This link joins roll axis J4 to bend axis J5 in a 5 kg bench robot. Datum: J4's axis at its output face; x runs to the wrist, z parallel to J5.

- J4 output: 58 mm across, eight M8 on a 42 circle, 4 mm dowel.
- J5 output: at x = 286, facing +z at z = 52; 38 across, six M5 on a 27 circle, 3 mm dowel.
- The wrist turns below z = 44 and folds back to 30° from the link, so that side stays free.
- A cable connector lies along the link's +y side, from y = 38 to 62; its foot is held from the wrist's side by two M4 at x = 92 and 112, y = 18. Two cable clamps (M5) sit on the +y side at x = 62 and 182. Add an M5 earth screw and 4 mm gauge-pin holes: J4's at y = 0, z = 68, J5's at x = 250.8, y = -29.6.

An emergency stop bends the J4 end with 180 N m; J5 twists the other with 43. Indoors, visible, 50 a year.

The wrist needs one side free, so the link is an L: a leg across J4's output and a beam beside the wrist. At 50 a year I sand cast it in A356 round a core, with 1 to 1.5° of draft, and mill the seats.

The beam is a closed box 34 mm deep, from z = 50 to 84, because it runs beside J4's axis, so that the wrist's load twists it. Walls are 6 mm, the inner one 5. Two holes in that wall carry the core, and are later bored to 36 mm and plugged. The inner face clears the wrist by 6 mm.

The leg is 20 mm thick at the screws. Across two screw holes about 62 mm of width remains, so 180 N m gives 180,000 / (62 × 20²/6) = 44 MPa.

Each seat has a 2 mm centring recess and a tight dowel hole. A 38 mm pocket from outside lets J5's screws clamp 25 mm of metal. Clamp pads are cast on and milled flat.

The part in FreeCAD (millimetres):

```python
"""Forearm."""

import math
import FreeCAD as App
import Part
from FreeCAD import Vector

FOREARM_REACH = 392  # J3 to J5, along the J4 axis
PITCH = {2.5: 0.45, 3: 0.5, 4: 0.7, 5: 0.8, 6: 1, 8: 1.25, 10: 1.5}
CLEARANCE = {2.5: 2.9, 3: 3.4, 4: 4.5, 5: 5.5, 6: 6.6, 8: 9, 10: 11}
THREAD = {3: 8, 4: 9, 5: 11, 6: 12, 8: 18}  # depth of the blind threads in castings
LEAD = 0.5  # lead-in chamfer
STOCK, DRAFT, WALL, ROOT = 2.5, 1.5, 6, 3  # castings: machining stock, draft in degrees, wall, inside radius
CORE_PLUG, CORE_WALL = (36, 7, 1.2), 5  # DIN 443 cups close the core holes of the long links, in an inner wall of this thickness
SMALL_ZERO_PIN = 4
ZERO_DEPTH = 10
RECESS = 2  # a link is centred on the output over this depth
DOWEL_TIGHT, DOWEL_ROOM = 0.01, 1  # a link holds its m6 dowel in a hole reamed this much under size; in the output's H7 hole the tip stays this far off the floor
PROUD = 8  # the output face stands this far out of the casting that holds the reducer
R25 = {"face": 58, "out": (42, 8, 8), "dowel": (4, 10)}
R17 = {"face": 38, "out": (27, 6, 5), "dowel": (3, 8)}
ELBOW_FRONT = 98
J4_ZERO = 68
J4_X = ELBOW_FRONT + PROUD  # J3 to the J4 output face
FOREARM_L = FOREARM_REACH - J4_X
FOREARM_IN, FOREARM_OUT, FOREARM_EDGE, FOREARM_HEEL = 50, 84, 6, 24
LEG_R, LEG_T, LEG_PAD = 42, 20, 30
FOREARM_OUTLINE = [(0, -36, 6), (165, 350, 400), (FOREARM_L, 0, 40), (165, 430, -400), (0, 36, 6)]
FOREARM_ROOM = [(52, -30, 14), *FOREARM_OUTLINE[1:-1], (52, 24, 14)]
WRIST_POCKET, WRIST_POCKET_FLOOR = 38, 77
FOREARM_CORE_HOLES = [(68, -10), (204, -8)]
FOREARM_EARTH = (146, 17)
FOREARM_CONNECTOR = [(92, 18), (112, 18)]
FOREARM_CLIPS, FOREARM_CLIP_Y, FOREARM_CLIP_Z, CLIP_PAD = (62, 182), 37.7, 71.5, 18  # a pad on each side of the connector
J5_ZERO, J5_ZERO_ANGLE, J5_ZERO_BEND = 46, -20, -120  # radius and angle in the wrist body, and where J5 then stands


def circle_of(d, n, start=None):
    """n points on a circle, straddling the x axis."""
    turns = [math.radians((180 / n if start is None else start) + 360 * k / n) for k in range(n)]
    return [(d / 2 * math.cos(t), d / 2 * math.sin(t)) for t in turns]


def mirrored(points):
    return [(x, -y) for x, y in points]


def shifted(points, by):
    return [(x + by[0], y + by[1]) for x, y in points]


def rise(run, angle=DRAFT):
    return run * math.tan(math.radians(angle))


def outline(circles, inset=0, z=0):
    """A wire that runs anticlockwise round circles (x, y, r) on their common tangents; a negative r is a hollow."""
    rings = [(x, y, r - inset) for x, y, r in circles]
    pairs = list(zip(rings, rings[1:] + rings[:1]))
    ways = [math.atan2(b[1] - a[1], b[0] - a[0]) + math.asin((a[2] - b[2]) / math.dist(a[:2], b[:2])) for a, b in pairs]
    on = lambda c, t: Vector(c[0] + c[2] * math.sin(t), c[1] - c[2] * math.cos(t), z)
    edges = []
    for k, (a, b) in enumerate(pairs):
        turn = (ways[k] - ways[k - 1]) % math.tau - (math.tau if a[2] < 0 else 0)
        if a[2]:
            edges.append(Part.Arc(on(a, ways[k - 1]), on(a, ways[k] - turn / 2), on(a, ways[k])).toShape())
        edges.append(Part.LineSegment(on(a, ways[k]), on(b, ways[k])).toShape())
    return Part.Wire(edges)


def slab(circles, z0, z1):
    """A drafted slab, widest at z0."""
    return Part.makeLoft([outline(circles, 0, z0), outline(circles, rise(z1 - z0), z1)], True, True)


def grown(wire, by, z):
    """A flat wire moved out by a distance and up to z, with arcs round its corners."""
    runs = []
    for edge in wire.OrderedEdges:
        a, b = edge.ParameterRange
        runs.append([(edge.valueAt(t), edge.tangentAt(t)) for t in (a, (a + b) / 2, b)])
    following = runs[1:] + runs[:1]
    for run, after in zip(runs, following):
        gap = lambda p: min((p - after[0][0]).Length, (p - after[-1][0]).Length)
        if gap(run[0][0]) < gap(run[-1][0]):
            run[:] = [(p, t * -1) for p, t in reversed(run)]
    points = [p for run in runs for p, t in run]
    area = sum(p.x * q.y - q.x * p.y for p, q in zip(points, points[1:] + points[:1]))
    out = by if area > 0 else -by
    up = Vector(0, 0, z)
    moved = [[p + Vector(t.y, -t.x, 0) * out + up for p, t in run] for run in runs]
    edges = []
    for k, (start, middle, end) in enumerate(moved):
        if (runs[k][0][1] - runs[k][-1][1]).Length < 1e-6:
            edges.append(Part.LineSegment(start, end).toShape())
        else:
            edges.append(Part.Arc(start, middle, end).toShape())
        onward = moved[(k + 1) % len(moved)][0]
        if (onward - end).Length > 1e-4:
            corner = runs[k][-1][0] + up
            across = ((end + onward) * 0.5 - corner).normalize()
            edges.append(Part.Arc(end, corner + across * by, onward).toShape())
    return Part.Wire(edges)


def pocket(room, bosses, z0, z1):
    """The cast pocket that bosses (x, y, d) leave of a room, drafted from z0 to z1, with a floor at each end."""
    corner = ROOT + 1.5  # rounds the corners
    plan = Part.Face(outline(room, WALL + corner))
    for x, y, d in bosses:
        plan = plan.cut(Part.Face(Part.Wire(Part.makeCircle(d / 2 + corner, Vector(x, y, 0)))))
    wire = plan.Faces[0].OuterWire
    hollow = Part.makeLoft([grown(wire, corner, z0), grown(wire, corner - rise(z1 - z0), z1)], True, True)
    return hollow.makeFillet(ROOT, [e for e in hollow.Edges if min(abs(e.CenterOfMass.z - z0), abs(e.CenterOfMass.z - z1)) < 0.01])


def bored(part, plane, points, d, depth, lead=0):
    """Flat-bottomed holes into the face that plane lies on."""
    into = plane.Rotation.multVec(Vector(0, 0, -1))
    for x, y in points:
        at = plane.multVec(Vector(x, y, 0))
        part = part.cut(Part.makeCylinder(d / 2, depth, at, into))
        if lead:
            part = part.cut(Part.makeCone(d / 2 + lead, d / 2, lead, at, into))
    return part


def tapped(part, plane, points, m, depth):
    """Blind threads at their major diameter, drilled two pitches deeper."""
    part = bored(part, plane, points, m, depth)
    return bored(part, plane, points, tap_drill(m), depth + 2 * PITCH[m])


def tap_drill(m):
    return {2.5: 2.05, 8: 6.8}.get(m, round(m - PITCH[m], 1))


def facing(origin, x_dir, z_dir):
    x_dir, z_dir = Vector(*x_dir), Vector(*z_dir)
    return App.Placement(Vector(*origin), App.Rotation(x_dir, z_dir.cross(x_dir), z_dir))


def top(z, x=0, y=0):
    return App.Placement(Vector(x, y, z), App.Rotation())


def underside(z, x=0, y=0):
    return facing((x, y, z), (1, 0, 0), (0, 0, -1))


def dowel_at(unit):
    return [(unit["out"][0] / 2, 0)]


def dowel_hole(unit):
    """Diameter and depth of a link's dowel hole, in the floor of its recess."""
    return unit["dowel"][0] - DOWEL_TIGHT, unit["dowel"][1] / 2 + DOWEL_ROOM


def output_seat(part, plane, unit, through):
    """Where a link sits on a reducer's output: centring recess, screw holes and dowel hole."""
    part = bored(part, plane, [(0, 0)], unit["face"], RECESS, LEAD)
    part = bored(part, plane, circle_of(*unit["out"][:2]), CLEARANCE[unit["out"][2]], through)
    return bored(part, plane * top(-RECESS), dowel_at(unit), *dowel_hole(unit))


FOREARM_ROOT = facing((-RECESS, 0, 0), (0, 0, 1), (-1, 0, 0))
FOREARM_CLIP_SEATS = [facing((x, FOREARM_CLIP_Y, FOREARM_CLIP_Z), (0, 0, 1), (0, 1, 0)) for x in FOREARM_CLIPS]
FOREARM_ZERO = shifted(circle_of(2 * J5_ZERO, 1, J5_ZERO_ANGLE + J5_ZERO_BEND), (FOREARM_L, 0))[0]
FOREARM_NOSE = 0.6  # the upper edge is rounded from here to the wrist; the heel takes off the rest of it


def forearm_casting():
    """A closed box, with a leg at the J4 end."""
    parting, front = FOREARM_IN - STOCK, FOREARM_OUTLINE[0][0] - FOREARM_OUTLINE[0][2]
    tall, heel = parting + LEG_R, LEG_T + STOCK
    side = -LEG_R - 5
    width = Vector(0, 2 * (LEG_R + 5), 0)

    box = slab(FOREARM_OUTLINE, parting, FOREARM_OUT)
    ahead = Part.makeBox(20, 200, 100, Vector(FOREARM_NOSE - 20, -100, 0))
    nose = box.common(ahead)
    body = box.cut(ahead).Solids[0]
    body = body.makeFillet(FOREARM_EDGE, [e for e in body.Edges if abs(e.CenterOfMass.z - FOREARM_OUT) < 0.01 and e.CenterOfMass.x > FOREARM_NOSE + 0.1])
    part = body.fuse(nose)

    # the outer face rounds over to the root
    centre = Vector(front - 1 + FOREARM_HEEL, side, FOREARM_OUT + 0.5 - FOREARM_HEEL)
    low, high = centre + Vector(-FOREARM_HEEL, 0, 0), centre + Vector(0, 0, FOREARM_HEEL)
    slant = FOREARM_HEEL * math.sqrt(0.5)
    round_over = Part.Arc(low, centre + Vector(-slant, 0, slant), high).toShape()
    corner = Part.makePolygon([high, centre + Vector(-FOREARM_HEEL, 0, FOREARM_HEEL), low])
    part = part.cut(Part.Face(Part.Wire([round_over, *corner.Edges])).extrude(width)).removeSplitter()

    for x in FOREARM_CLIPS:
        pad = slab([(CLIP_PAD / 3, -2, 2), (-CLIP_PAD / 3, -2, 2), (-CLIP_PAD, -16, 2), (CLIP_PAD, -16, 2)], parting, FOREARM_OUT - FOREARM_EDGE)
        part = part.fuse(pad.translated(Vector(x, FOREARM_CLIP_Y + STOCK, 0)))
    part = part.removeSplitter()
    # the hollow corners between the pads and the wall
    hollow_corners = []
    for e in part.Edges:
        at = e.CenterOfMass
        upright = abs(at.z - (parting + FOREARM_OUT - FOREARM_EDGE) / 2) < 1
        if upright and CLIP_PAD < at.y < FOREARM_CLIP_Y + 0.8 and any(abs(at.x - x) < CLIP_PAD - 1 for x in FOREARM_CLIPS):
            hollow_corners.append(e)
    part = part.makeFillet(ROOT, hollow_corners)

    bosses = [(FOREARM_L + 26, 0, 112), (FOREARM_ZERO[0] + 6, FOREARM_ZERO[1] - 4, 30), (102, 32, 48), (FOREARM_EARTH[0], FOREARM_EARTH[1] + 6, 26), *((x, 30, 22) for x in FOREARM_CLIPS)]
    part = part.cut(pocket(FOREARM_ROOM, bosses, FOREARM_IN + CORE_WALL, FOREARM_OUT - WALL))

    # the leg that goes down to the J4 output
    points = [(heel + 16, parting), (front, parting), (front + rise(tall, 1), -LEG_R), (heel - 1, -LEG_R), (heel + 0.5, parting - 16)]
    points = [Vector(x, side, z) for x, z in points]
    start, end = points[-1], points[0]
    along = (start - points[-2]).normalize()
    across = Vector(0, 1, 0).cross(along)
    chord = end - start
    radius = chord.Length ** 2 / (2 * chord.dot(across))
    centre = start + across * radius
    middle = centre + (start + chord * 0.5 - centre).normalize() * radius
    bend = Part.Arc(start, middle, end).toShape()
    leg = Part.Face(Part.Wire([*Part.makePolygon(points).Edges, bend])).extrude(width)
    shield = Part.Face(outline([(LEG_R - 1, parting, 0), (1 - LEG_R, parting, 0), (0, 0, LEG_R - 2)])).extrude(Vector(0, 0, 120))
    shield.Placement = facing((-60, 0, 0), (0, 1, 0), (1, 0, 0))
    return part.fuse(leg.common(shield)).removeSplitter()


FOREARM_FACED = LEG_T + STOCK + 17  # the inner face is milled from here to the wrist

forearm = forearm_casting()
forearm = forearm.cut(Part.makeBox(100, 200, 300, Vector(-RECESS - 100, -100, -100)))
for x, z in ((FOREARM_FACED, FOREARM_IN), (LEG_T, LEG_PAD)):
    forearm = forearm.cut(Part.makeBox(400, 200, 100, Vector(x, -100, z - 100)))
forearm = output_seat(forearm, FOREARM_ROOT, R25, LEG_T + RECESS)
forearm = output_seat(forearm, underside(FOREARM_IN, FOREARM_L), R17, FOREARM_OUT - FOREARM_IN)
forearm = bored(forearm, top(FOREARM_OUT), [(FOREARM_L, 0)], WRIST_POCKET, FOREARM_OUT - WRIST_POCKET_FLOOR, LEAD)
forearm = bored(forearm, underside(FOREARM_IN), mirrored(FOREARM_CORE_HOLES), CORE_PLUG[0], CORE_WALL + 1, LEAD)
for plane, points in ((FOREARM_ROOT, [(J4_ZERO, 0)]), (underside(FOREARM_IN), mirrored([FOREARM_ZERO]))):
    forearm = bored(forearm, plane, points, SMALL_ZERO_PIN, ZERO_DEPTH)
for points, m in (([FOREARM_EARTH], 5), (FOREARM_CONNECTOR, 4)):
    forearm = tapped(forearm, underside(FOREARM_IN), mirrored(points), m, THREAD[m])
for x, seat in zip(FOREARM_CLIPS, FOREARM_CLIP_SEATS):
    corner = Vector(x - (CLIP_PAD + 1) / 2, FOREARM_CLIP_Y, FOREARM_CLIP_Z - FOREARM_OUT)
    forearm = forearm.cut(Part.makeBox(CLIP_PAD + 1, STOCK, 2 * FOREARM_OUT, corner))
    forearm = tapped(forearm, seat, [(0, 0)], 5, THREAD[5])

result = forearm.removeSplitter()
Part.show(result)
```
